At the tip of a robot's wrist this part encloses a small strain-wave gear set and carries the crossed-roller bearing of the tool flange. With heights from the wrist's front face, which is 54 mm square, the gear's fixed ring is 50 mm across and 4 mm thick, with screw heads 3 mm high on it; its cup, 35.5 mm across, turns above it up to 21.5 mm, and the bearing, 30 × 41 × 5 mm, has its rear face at 23.5 mm. The wrist has four M4 threads on a 59 mm circle, toward its corners; a clamp ring, held by six M2.5 screws on a 46 mm circle, must press on the bearing's outer ring alone, the bearing passes on 90 N and a tilting moment of 5 N m, and 200 are needed a year.

Gear ring and bearing must share one axis, so I turn the housing from 6061-T6 and let the gear's own ring centre it, in a 50 mm bore. That bore is 7.5 mm deep: 4 for the ring, 3 for the heads and 0.5 to spare. Above it the bore is 37.5 mm, 1 mm clear of the cup all round, and forms the shoulder under the bearing.

The 41 mm seat is only 4 mm deep, so the bearing stands 1 mm proud and the clamp ring can press on it alone. The rim is 51 mm across. Its 5 mm wall takes the M2.5 threads with 1.25 mm on each side, which is as thin as I would go.

The foot is 10 mm thick and milled to the wrist's 54 mm square. Its M4 heads pass the round body by 0.5 mm. A moment of 5 N m over screws 41.7 mm apart is 60 N a screw. Outside it is painted black.

The model, in build123d:

```python
"""J6 housing."""

import math
from collections import namedtuple
from functools import cache
from build123d import *

LEAD_IN = 0.5  # chamfer at the mouth of a bore
PITCH = {2.5: 0.45, 3: 0.5, 4: 0.7, 5: 0.8, 6: 1, 8: 1.25}
CLEAR = {2.5: 2.9, 3: 3.4, 4: 4.5, 5: 5.5, 6: 6.6, 8: 9}
WAYS = {"+X": (1, 0, 0), "-X": (-1, 0, 0), "+Y": (0, 1, 0), "-Y": (0, -1, 0), "+Z": (0, 0, 1), "-Z": (0, 0, -1)}


def polar(r, angle, about=(0, 0)):
    return (about[0] + r * math.cos(math.radians(angle)), about[1] + r * math.sin(math.radians(angle)))


def ring(d, count, start=0, about=(0, 0)):
    return [polar(d / 2, start + k * 360 / count, about) for k in range(count)]


def rounded(*points):
    """The corner circles of a polygon (u, v, radius), anticlockwise; a hollow corner gets a negative radius."""
    circles = []
    for before, (u, v, r), after in zip(points[-1:] + points[:-1], points, points[1:] + points[:1]):
        a, b = (Vector(p[0] - u, p[1] - v).normalized() for p in (before, after))
        centre = Vector(u, v) + (a + b) * (r / a.cross(b).length)
        circles.append((centre.X, centre.Y, r if b.cross(a).Z > 0 else -r))
    return circles


def oblong(u0, u1, v0, v1, r):
    return rounded((u0, v0, r), (u1, v0, r), (u1, v1, r), (u0, v1, r))


def square(u, v, r):
    return oblong(-u, u, -v, v, r)


def shrunk(circles, inset):
    return [(u, v, r - inset) for u, v, r in circles]


def spans(circles):
    """The straight runs of a line that is drawn tight round the circles (u, v, radius)."""
    runs = []
    for (u0, v0, r0), (u1, v1, r1) in zip(circles, circles[1:] + circles[:1]):
        normal = math.degrees(math.atan2(v1 - v0, u1 - u0) - math.acos((r0 - r1) / math.hypot(u1 - u0, v1 - v0)))
        runs.append((Vector(polar(r0, normal, (u0, v0))), Vector(polar(r1, normal, (u1, v1)))))
    return runs


def outline(circles, inset=0):
    """The face inside that line."""
    runs, edges = spans(shrunk(circles, inset)), []
    for (a, b), (c, _) in zip(runs, runs[1:] + runs[:1]):
        edges += [Edge.make_line(a, b), Edge.make_tangent_arc(b, b - a, c)]
    return Face(Wire(edges))


def polygon(points):
    return Face(Wire.make_polygon([Vector(p) for p in points]))


def profile(*points):
    """The half section (radius, z) of a round piece, to be revolved about z."""
    return Plane.XZ * polygon(points)


Holes = namedtuple("Holes", "kind d depth seats through boss", defaults=[False, 0])  # a boss of this diameter stays in the middle
Facing = namedtuple("Facing", "plane depth circles")  # takes off all that stands over the plane
Slot = namedtuple("Slot", "plane depth width ends")  # as wide as its cutter
Track = namedtuple("Track", "plane depth width radius middle half")  # a slot on an arc, so many degrees to each side of its middle
THROUGH, BREAK_OUT = True, 0.5  # a cutter goes so far past the wall


def seats(way, level, points=((0, 0),)):
    """Places on the face at this level that looks along way; points give the other two coordinates."""
    k = "XYZ".index(way[1])
    return [Plane((*p[:k], level, *p[k:]), z_dir=WAYS[way]).location for p in points]


@cache
def hole_shape(kind, d, depth, through, boss):
    r = d / 2
    mouth = [(r + LEAD_IN, 0), (r, -LEAD_IN)] if kind == "bore" else [(r, 0)]
    tip = [(boss / 2, -depth)]
    if kind == "tap" and not through:
        tip = [(r - PITCH[d] / 2, -depth), (r - PITCH[d] / 2, -depth - 2 * PITCH[d]), (0, -depth - 2 * PITCH[d])]
    return Solid.revolve(profile((boss / 2, 0), *mouth, (r, -depth), *tip), 360, Axis.Z)


def track_face(t):
    r, h, angles = t.radius, t.width / 2, (t.middle - t.half, t.middle, t.middle + t.half)
    sides = [[polar(r + way * h, a) for a in angles] for way in (1, -1)]
    ends = [[polar(r + h, a), polar(h, a + turn, polar(r, a)), polar(r - h, a)] for a, turn in ((angles[0], -90), (angles[2], 90))]
    return Face(Wire([Edge.make_three_point_arc(*points) for points in (sides[0], ends[1], sides[1], ends[0])]))


def machine(*features):
    """Cuts the features from the piece that is being built."""
    for f in features:
        if isinstance(f, Holes):
            add([seat * hole_shape(f.kind, f.d, f.depth, f.through, f.boss) for seat in f.seats], mode=Mode.SUBTRACT)
        elif isinstance(f, (Slot, Track)):
            face = track_face(f) if isinstance(f, Track) else outline([(*p, f.width / 2) for p in f.ends])
            extrude(f.plane * face, -f.depth, dir=f.plane.z_dir, mode=Mode.SUBTRACT)
        else:
            reach = f.depth if isinstance(f, Facing) else -f.depth - BREAK_OUT * f.through
            extrude(f.plane * outline(f.circles), reach, dir=f.plane.z_dir, mode=Mode.SUBTRACT)


GearSet = namedtuple("GearSet", "size grams flange ring_t pilot pilot_t pcd count screw reach cup boss boss_t bore out_pcd out_count out_screw")
SET_14 = GearSet(14, (33, 15, 42), 50, 4, 38, 2, 44, 8, 3, 17.5, 35.5, 23, 2.4, 11, 17, 6, 4)
Bearing = namedtuple("Bearing", "name bore outer width shoulder")
J6_BEARING = Bearing("J6", 30, 41, 5, 37.5)
WRIST_NOSE_X = 42
WRIST_NOSE = 27
J6_RING_X = WRIST_NOSE_X + SET_14.ring_t
J6_CUP_X = J6_RING_X + SET_14.reach
J6_DISC_T = 2
J6_BEARING_X, J6_PROUD = J6_CUP_X + J6_DISC_T, 1
RETAINER_X = J6_BEARING_X + J6_BEARING.width
HOUSING_D, HOUSING_L, HOUSING_FOOT, HOUSING_FOOT_T = 51, RETAINER_X - J6_PROUD - WRIST_NOSE_X, square(WRIST_NOSE, WRIST_NOSE, 9), 10
HOUSING_BOLTS, RETAINER_SCREWS = ring(59, 4, 45), ring(46, 6)
HOUSING_CUTS = [
    Holes("drill", CLEAR[4], HOUSING_FOOT_T, seats("-Z", 0, HOUSING_BOLTS), THROUGH),
    Holes("tap", 2.5, 7.5, seats("+Z", HOUSING_L, RETAINER_SCREWS)),
]


def housing_section():
    """As it is turned, with the foot still round."""
    r, foot, ring_r, seat, inner, c = HOUSING_D / 2, 35, SET_14.flange / 2, J6_BEARING.outer / 2, J6_BEARING.shoulder / 2, LEAD_IN
    heads, floor, t, length = SET_14.ring_t + SET_14.screw + 0.5, J6_BEARING_X - WRIST_NOSE_X, HOUSING_FOOT_T, HOUSING_L
    outside = [(foot, 0), (foot, t), (r, t), (r, length)]
    return outside + [(seat + 0.3, length), (seat, length - 0.3), (seat, floor), (inner, floor), (inner, heads), (ring_r, heads), (ring_r, c), (ring_r + c, 0)]


with BuildPart() as housing:
    revolve(profile(*housing_section()))
    extrude(outline(HOUSING_FOOT), HOUSING_L, mode=Mode.INTERSECT)
    machine(*HOUSING_CUTS)

result = housing.part
```
